The roll axis of a robot's forearm needs a pulley on the hollow input shaft of its reducer. The shaft is 37.96 mm outside and 29 inside, and its end face, the datum, has four M3 threads on a 33.5 mm circle. A cable tube of 26.9 mm, which turns only with the forearm, passes through. The belt, HTD 5M and 9 mm wide, runs from 0.5 to 9.5 mm in front of the face. It comes from a 24-tooth motor pulley 75 mm away, which must turn 1.25 times as fast. That pulley already guides the belt's front edge. The reducer's case begins 14 mm behind the face. Peak torque here is 3.6 N m at 2,300 rpm. Build rate: 300 a year.

The ratio asks for 24 × 1.25 = 30 teeth, 46.6 mm over the tips. Aluminium 6061-T6 is turned, then the gaps are milled and the holes drilled. The belt's teeth have fillets of about 0.4 mm at their roots, and tips with sharp edges would cut into them. So the cutter that mills the gaps also rounds both edges of every tip to 0.4 mm, which leaves the belt 1 mm of the tip's 1.7 mm to lie on. The motor's pulley needs the same rounds, which are asked of its designer.

There is no room for a hub or key round a hollow shaft, so the pulley bolts to its end. A recess of 38 mm, 2.5 mm deep, centres it on the shaft. Four M3 screws pass through 11 mm of pulley. Even in shear each would carry only 3.6 / 0.01675 / 4 = 54 N. Their heads stay inside the tooth roots.

The bore is 28 mm and clears the cable tube by 0.55 mm all round. One flange, 52 mm across and 2 mm thick, stands on the reducer's side. The front stays open, so the belt is laid on from there, and the motor's pulley guides its other edge.

The model, in CadQuery:

```python
"""Pulley of the roll axis, J4. z runs along that axis toward the reducer; the shaft's end face, the datum, lies at z = 150."""

import math
import cadquery as cq

CLEARANCE = {3: 3.4, 4: 4.5, 5: 5.5, 6: 6.6, 8: 9, 10: 11, 12: 13.5}
LEAD_IN = 0.3  # the usual chamfer is 0.6; this pulley's turned edges take 0.3

BELT_PITCH = 5
PITCH_LINE = 0.57
TOOTH_GAP, TOOTH_DEEP, TIP_ROUND = 3.2, 2.2, 0.4  # the tips' edges are rounded to match the fillets at the roots of the belt's teeth
J4_PULLEY_TEETH = 30
J4_SHAFT = 38
J4_HOLLOW = 29
J4_SHAFT_END = 150
J4_PULLEY_FROM, J4_PULLEY_FLANGE = 139, 52


def pulley_diameter(teeth):
    return round(teeth * BELT_PITCH / math.pi - 2 * PITCH_LINE, 2)


def pulley_gaps(teeth, start, end):
    """The gaps between the teeth; their mouths round the tips' edges. The rounds run out 0.01 above the tips, for a clean cut."""
    tip, side, lip = pulley_diameter(teeth) / 2, TOOTH_GAP / 2, TOOTH_GAP / 2 + TIP_ROUND
    floor, mouth = side - TOOTH_DEEP, math.sqrt((tip - TIP_ROUND + 0.01) ** 2 - lip ** 2) - tip  # where the floor's arc ends and the rounds begin, from the tip
    diagonal = TIP_ROUND * math.sqrt(0.5)
    gap = (
        cq.Workplane("XY", origin=(0, 0, start))
        .moveTo(floor, side)
        .threePointArc((-TOOTH_DEEP, 0), (floor, -side))
        .lineTo(mouth, -side)
        .threePointArc((mouth + diagonal, -lip + diagonal), (mouth + TIP_ROUND, -lip))
        .lineTo(1, -lip)
        .lineTo(1, lip)
        .lineTo(mouth + TIP_ROUND, lip)
        .threePointArc((mouth + diagonal, lip - diagonal), (mouth, side))
        .close()
        .extrude(end - start)
        .val()
    )
    return cq.Workplane("XY").polarArray(tip, 0, 360, teeth).eachpoint(lambda place: gap.moved(place))


# The turned profile in (r, z), with its outside corners chamfered
tip, rim = pulley_diameter(J4_PULLEY_TEETH) / 2, J4_PULLEY_FLANGE / 2
bore, socket = (J4_HOLLOW - 1) / 2, J4_SHAFT / 2
flange_from, top = J4_SHAFT_END + 0.5, J4_SHAFT_END + 2.5
J4_PULLEY = [
    (tip - LEAD_IN, J4_PULLEY_FROM),
    (tip, J4_PULLEY_FROM + LEAD_IN),
    (tip, flange_from),
    (rim - LEAD_IN, flange_from),
    (rim, flange_from + LEAD_IN),
    (rim, top - LEAD_IN),
    (rim - LEAD_IN, top),
    (socket + LEAD_IN, top),
    (socket, top - LEAD_IN),
    (socket, J4_SHAFT_END),
    (bore + LEAD_IN, J4_SHAFT_END),
    (bore, J4_SHAFT_END - LEAD_IN),
    (bore, J4_PULLEY_FROM + LEAD_IN),
    (bore + LEAD_IN, J4_PULLEY_FROM),
]

# The clearance holes for the screws
bolt_holes = (
    cq.Workplane("XY", origin=(0, 0, J4_PULLEY_FROM))
    .polarArray(33.5 / 2, 45, 360, 4)
    .circle(CLEARANCE[3] / 2)
    .extrude(J4_SHAFT_END - J4_PULLEY_FROM)
)

pulley = (
    cq.Workplane("XZ")
    .polyline(J4_PULLEY)
    .close()
    .revolve(360, (0, 0), (0, 1))
    .cut(pulley_gaps(J4_PULLEY_TEETH, J4_PULLEY_FROM, flange_from))
    .cut(bolt_holes)
)

result = pulley
```
